Design the magnetic core piece for the ignition coil of a plasma cutter. The coil couples short high-voltage pulses from a spark gap into the electrode's lead.

- Two equal pieces stand end to end in each coil: 8,000 a year.
- They stand in a blind plastic bore, 62 mm deep. It measures 12.1 mm across at the floor, where the corner has a 0.4 mm radius, and 14.3 mm at the mouth.
- The two windings round the bore lie between 0 and 60 mm from its floor. The core should reach through both.
- The pulses ring at an estimated 4 MHz and reach about 9 kV.
- The pieces carry no load but their own weight, and are glued in.

At 4 MHz a core that conducts would heat up and damp the pulse with eddy currents. Nickel-zinc ferrite has a far higher resistivity than manganese-zinc, so I use it here.

Each piece is a plain rod, 12 mm in diameter and 30.5 mm long, pressed along its axis, fired, and then ground to its diameter. Two of them make 61 mm, which reaches from the bore's floor to 1 mm past the far end of the upper winding and stays 1 mm below the mouth. A single rod would be five diameters long. Friction at the die's wall would leave its middle less dense than its ends, while at 2.5 diameters the powder packs more evenly.

The grinding can't be left out. Shrinkage in the kiln varies, and a rod left as fired strays by about 2%, so it can measure 12.24 mm. That is 0.14 mm too wide for the bore's floor: the lower rod would stick about 3.5 mm above it and push the upper one out of the mouth. The rod is therefore pressed to fire at about 12.3 mm, so that even the smallest, at 12.05 mm, can have its side ground to 12 mm, +0/−0.1 mm, and the chamfers are pressed larger by what the grinding takes off.

The length strays as much. Rods pressed for 30 mm can fire at 29.4 mm, and two of those end 1.2 mm short of the upper winding's far end. They are therefore pressed for 30.5 mm and sorted after firing to 30 mm, +1/−0 mm. A pair then measures 60 to 62 mm, which reaches through both windings and doesn't stand out of the mouth. The program draws the finished rod, with its length in the middle of the sorted range; the allowance for grinding goes into the press's die.

Both ends have a 0.4 mm chamfer. It clears the radius at the bore's floor, so the lower rod sits flat, and it spares the brittle edge. Both ends are alike, so either may go in first.

The part in CadQuery (millimetres):

```python
"""Coupling rod."""

import cadquery as cq

ROD_D = 12  # ground after firing, +0/-0.1
ROD_L = 30.5  # sorted after firing, 30 to 31

result = (
    cq.Workplane("XY")
    .circle(ROD_D / 2)
    .extrude(ROD_L)
    .edges("%CIRCLE")
    .chamfer(0.4)
)
```
